This part holds the fixed internal gear of a strain wave reducer and ties its output bearing to a robot frame and a motor adapter; 6,000 are needed a year. Measured from the bearing's joint face toward the motor, the frame (bore Ø86 H7, ten M5 bolts on Ø96) bears at 17.5 mm and the adapter (bore Ø67 H7, ten M5 bolts between the others, 80 × 2 O-ring) at 27.5 mm, while the bearing has a Ø71 recess 2.5 deep, a 68 × 1 O-ring, and sixteen M3 screws on Ø77 that reach 5.2 mm in, at 18° steps with every fifth place empty. Inside, in grease, turns a thin cup with 100 teeth of module 0.6, tips Ø62.66, between 17.5 and 30.5 mm; it enters round, is lifted up to 0.62 mm and falls back two teeth per wave turn, with 182 N m on the gear and 313 N m of tilt from the bearing.

Two teeth of difference means 102 here. I cut them directly into the housing, so no separate joint carries the 182 N m. The part is turned from 42CrMo4 tube tempered to 30 HRC and broached afterwards, so heat treatment can't distort the teeth.

- Tips at Ø62.7 let the round cup through with 0.02 a side. Roots at Ø64.1 stay 0.1 clear of its lifted tips.
- Flanks lean at 24° and are relieved by 0.08 at the tips, to ease each tooth's entry.
- The cavity behind is Ø66, wider than the roots, so the broach runs out freely.
- A Ø70.98 spigot centres the bearing. Its rebate squeezes the 1 mm O-ring to 0.8.
- The M3 threads are 7 deep for 5.2 of screw.
- The flange is Ø107 × 10, with plain and tapped holes in turn and a 1.5 deep O-ring groove.

The relief at the motor pilot's foot leaves 1.25 mm of metal behind the tooth roots.

The model, in build123d:

```python
"""Housing."""

import math
from build123d import *

MOTOR_FACE = 46
HOUSING_AT = 18.5  # joint between output bearing and housing
EDGE = 0.5  # chamfers on outer edges
LEAD = 0.3  # chamfers on pilots and bores
CORNER = 0.4  # radius in turned corners
SLIP = 0.02  # a pilot is so much smaller than its bore
CUP_TEETH = 100
RING_TEETH = CUP_TEETH + 2
MOUTH_LIFT = 0.62  # the cup flares from its floor: its mouth is lifted so far, and the rear of its teeth only 0.36
TOOTH_WIDTH = 13
RING_TIP_D = 62.7
CUP_TIP_D = RING_TIP_D - 2 * SLIP  # the cup passes through the housing's teeth while it is round; the cam then lifts it 0.48 into them over the balls, and 0.6 at the mouth
TOOTH_CLEARANCE = 0.1
RING_ROOT_D, RING_ROOT_R = CUP_TIP_D + 2 * (MOUTH_LIFT + TOOTH_CLEARANCE), 0.15
RING_FLANK = 24  # degrees
RING_GAP = 1.174  # between these flanks on the tip circle. Cup, housing and wave generator are measured, and matched as a set to a backlash of 0.003 at most: 20 seconds of arc
TIP_RELIEF, TIP_RELIEF_H = 0.08, 0.25  # an arc takes so much off each flank at the housing's tips, over this height: teeth enter 0.05 apart, and 0.03 under the shock torque
FLANGE_D, FLANGE_T = 107, 10
FLANGE_PCD, FLANGE_HOLES = 96, 10  # ten plain and ten tapped, in turn
FLANGE_HOLE_D, FLANGE_THREAD = 5.5, 5  # M5 clearance and M5
MOTOR_PILOT_D, MOTOR_PILOT_L = 67, 3  # h7, centres the motor adapter
UNDERCUT_D, UNDERCUT_L = 66.6, 1.2  # relief at that pilot's root
FRAME_PILOT_D, FRAME_PILOT_L = 86, 5.5  # h7, centres the unit in the robot
BODY_D = 85
MOTOR_GROOVE = (79.4, 84.8, 1.5)  # inner and outer diameter, depth: for the O-ring 80 x 2 that is fitted with the motor adapter
CAVITY_D = 66
SPIGOT_D, SPIGOT_L = 71, 2.3
GLAND_D, GLAND_H = 68.1, 0.8  # rebate for the O-ring 68 x 1
FLANGE_TOP = MOTOR_FACE - HOUSING_AT
FLANGE_BACK = FLANGE_TOP - FLANGE_T
HOUSING_TOP = FLANGE_TOP + MOTOR_PILOT_L
RECESS_DEPTH = 2.5  # takes the housing's spigot
RING_PCD, HOUSING_SCREWS, RING_SCREWS = 77, 16, 4  # evenly spaced; every fifth is short, and only joins the outer ring's halves
RING_THREAD = 3
HOUSING_THREAD_L, HOUSING_DRILL_L = 7, 9
TAP_DRILL = {2.5: 2.05, 3: 2.5, 5: 4.2, 6: 5, 8: 6.8}
DRILL_POINT = 140
MOUTH = 0.8  # a through hole's mouth is chamfered so much wider than the hole, and a blind thread's half as much
HOUSING = [
    (CAVITY_D, -SPIGOT_L, chamfer, LEAD),
    (GLAND_D, -SPIGOT_L),
    (GLAND_D, GLAND_H - RECESS_DEPTH, fillet, CORNER),
    (SPIGOT_D - SLIP, GLAND_H - RECESS_DEPTH, chamfer, LEAD),
    (SPIGOT_D - SLIP, 0, fillet, CORNER),
    (BODY_D, 0, chamfer, EDGE),
    (BODY_D, FLANGE_BACK - FRAME_PILOT_L - 1),
    (FRAME_PILOT_D, FLANGE_BACK - FRAME_PILOT_L),
    (FRAME_PILOT_D, FLANGE_BACK, fillet, CORNER),
    (FLANGE_D, FLANGE_BACK, chamfer, EDGE),
    (FLANGE_D, FLANGE_TOP, chamfer, EDGE),
    (UNDERCUT_D, FLANGE_TOP, fillet, CORNER),
    (UNDERCUT_D, FLANGE_TOP + UNDERCUT_L / 2),
    (MOTOR_PILOT_D, FLANGE_TOP + UNDERCUT_L),
    (MOTOR_PILOT_D, HOUSING_TOP, chamfer, LEAD),
    (RING_TIP_D, HOUSING_TOP, chamfer, LEAD),
    (RING_TIP_D, HOUSING_TOP - TOOTH_WIDTH),
    (CAVITY_D, HOUSING_TOP - TOOTH_WIDTH - (CAVITY_D - RING_TIP_D) / 2, fillet, 1),
]


def half_section(corners):
    with BuildSketch(Plane.XZ) as section:
        Polygon(*[(d / 2, z) for d, z, *_ in corners], align=None)
        for d, z, finish, size in sorted((c for c in corners if len(c) == 4), key=lambda c: c[3]):
            finish(section.vertices().sort_by_distance((d / 2, z, 0))[0], size)
    return section.sketch


def polar(r, degrees):
    return r * math.cos(math.radians(degrees)), r * math.sin(math.radians(degrees))


def bolt_circle(pcd, count, first=0):
    return [polar(pcd / 2, first + 360 * k / count) for k in range(count)]


def through_hole(d, length, mouth=MOUTH):
    """A hole from z = 0 up, chamfered at both ends, to be cut from a piece."""
    c = mouth / 2
    with BuildPart() as hole:
        with BuildSketch(Plane.XZ):
            Polygon((0, 0), (d / 2 + c, 0), (d / 2, c), (d / 2, length - c), (d / 2 + c, length), (0, length), align=None)
        revolve(axis=Axis.Z)
    return hole.part


def blind_thread(d, length, drilled):
    """A tapped hole from z = 0 up, with its chamfer and the drill's point, to be cut from a piece."""
    r, core, c = d / 2, TAP_DRILL[d] / 2, MOUTH / 4
    with BuildPart() as hole:
        with BuildSketch(Plane.XZ):
            Polygon((0, 0), (r + c, 0), (r, c), (r, length), (core, length), (core, drilled), (0, drilled + core / math.tan(math.radians(DRILL_POINT / 2))), align=None)
        revolve(axis=Axis.Z)
    return hole.part


def places(points, z):
    return [(x, y, z) for x, y in points]


PLAIN_HOLES = bolt_circle(FLANGE_PCD, FLANGE_HOLES, 90)
TAPPED_HOLES = bolt_circle(FLANGE_PCD, FLANGE_HOLES, 90 + 180 / FLANGE_HOLES)
RING_HOLES = bolt_circle(RING_PCD, HOUSING_SCREWS + RING_SCREWS)
RING_SCREW_HOLES = RING_HOLES[::len(RING_HOLES) // RING_SCREWS]
HOUSING_SCREW_HOLES = [hole for hole in RING_HOLES if hole not in RING_SCREW_HOLES]


def ring_flank(r):
    """Degrees from the middle of one of the housing's tooth gaps to its flank, at radius r."""
    depth = r - RING_TIP_D / 2
    relief = TIP_RELIEF * max(1 - depth / TIP_RELIEF_H, 0) ** 2
    return math.degrees((RING_GAP / 2 - depth * math.tan(math.radians(RING_FLANK)) + relief) / r)


def ring_section():
    """The room inside the circular spline's teeth; a gap lies on +x."""
    tip, root = RING_TIP_D / 2, RING_ROOT_D / 2
    radii = [tip, tip + TIP_RELIEF_H / 2, tip + TIP_RELIEF_H, root]
    with BuildSketch() as gap:
        with BuildLine():
            left, right = ([polar(r, side * ring_flank(r)) for r in radii] for side in (1, -1))
            ThreePointArc(*left[:3])
            ThreePointArc(*right[:3])
            Polyline(*left[2:], *right[:1:-1])
            Line(left[0], right[0])
        make_face()
        fillet(gap.vertices().sort_by(Axis.X)[-2:], RING_ROOT_R)
    with BuildSketch() as section:
        Circle(tip)
        with PolarLocations(0, RING_TEETH):
            add(gap.sketch)
    return section.sketch


with BuildPart() as housing:
    revolve(half_section(HOUSING), axis=Axis.Z)
    # O-ring groove
    inner, outer, depth = MOTOR_GROOVE
    with BuildSketch(Plane.XY.offset(FLANGE_TOP)):
        Circle(outer / 2)
        Circle(inner / 2, mode=Mode.SUBTRACT)
    extrude(amount=-depth, mode=Mode.SUBTRACT)
    # mounting holes, and the threads for the output bearing
    with Locations(places(PLAIN_HOLES, FLANGE_BACK)):
        add(through_hole(FLANGE_HOLE_D, FLANGE_T), mode=Mode.SUBTRACT)
    with Locations(places(TAPPED_HOLES, FLANGE_BACK)):
        add(through_hole(FLANGE_THREAD, FLANGE_T), mode=Mode.SUBTRACT)
    with Locations(HOUSING_SCREW_HOLES):
        add(blind_thread(RING_THREAD, HOUSING_THREAD_L, HOUSING_DRILL_L), mode=Mode.SUBTRACT)
    # circular spline
    extrude(ring_section(), amount=HOUSING_TOP, mode=Mode.SUBTRACT)

result = housing.part
```
